Forty thousand times a year, a recessed screw on a lamp's end has to be covered so that dirt and hose water don't collect over its head. The screw sits in a round well, 12 mm across at the face and narrowing by 3° a side; the top of its head lies 8 mm down, and the face around is flat out to 9 mm from the axis. The cover goes in by thumb, stays put under a water jet and in air from -20 to +40 °C, and must come out again for service, though the screw has its own seal underneath.

This is a cover, not the seal that counts, so it needs grip and easy removal. Silicone stays soft in the cold and is compression moulded in one piece, with the parting under the head.

The stem follows the well's 3° taper and is 7 mm long, which leaves 1 mm above the screw head. Two rings stand 0.6 mm proud of it, at 2 and 4.5 mm depth. They grip the wall and shut out water, where a plain stem of the same size would only touch.

A tapered hollow, 6.5 mm wide at its mouth, lets the stem give as the rings go in. The stem's tip is chamfered to find the well. The head is 15 mm across and 3 mm thick, so it covers the rim by 1.5 mm all round, and its rounded edge sheds water.

The part in OpenSCAD (millimetres):

```openscad
// Screw plug.

$fn = 96;

BOSS_DRAFT = 3;
PLUG_D = 15;
PLUG_HEAD = 3;
WELL_D = 12;
PLUG_STEM = 7;
PLUG_HOLLOW = 6.5;
PLUG_RINGS = [2, 4.5];
PLUG_GRIP = 0.6;
CHAMFER = 0.6;
eps = 0.01;

// Radius of a round boss or core that is d across at its base and narrows by its draft
function pin_r(d, height) = d / 2 - height * tan(BOSS_DRAFT);

module head_profile() {
    fillet = PLUG_HEAD / 2;
    hull() {
        square([PLUG_D / 2, PLUG_HEAD - fillet]);
        square([PLUG_D / 2 - fillet, PLUG_HEAD]);
        translate([PLUG_D / 2 - fillet, PLUG_HEAD - fillet])
            circle(r = fillet);
    }
}

module stem_profile() {
    end = pin_r(WELL_D, PLUG_STEM);
    polygon([
        [0, 0],
        [0, -PLUG_STEM],
        [end - CHAMFER, -PLUG_STEM],
        [end + CHAMFER * sin(BOSS_DRAFT), -PLUG_STEM + CHAMFER * cos(BOSS_DRAFT)],
        [WELL_D / 2, 0]
    ]);
}

module hollow_profile() {
    polygon([
        [-eps, -PLUG_STEM - eps],
        [pin_r(PLUG_HOLLOW, -eps), -PLUG_STEM - eps],
        [pin_r(PLUG_HOLLOW, PLUG_STEM), 0],
        [-eps, 0]
    ]);
}

module plug() {
    rotate_extrude()
        difference() {
            union() {
                head_profile();
                stem_profile();

                // Two rings grip and seal the well
                for (depth = PLUG_RINGS)
                    translate([pin_r(WELL_D, depth), -depth])
                        circle(r = PLUG_GRIP);
            }
            hollow_profile();
        }
}

plug();
```
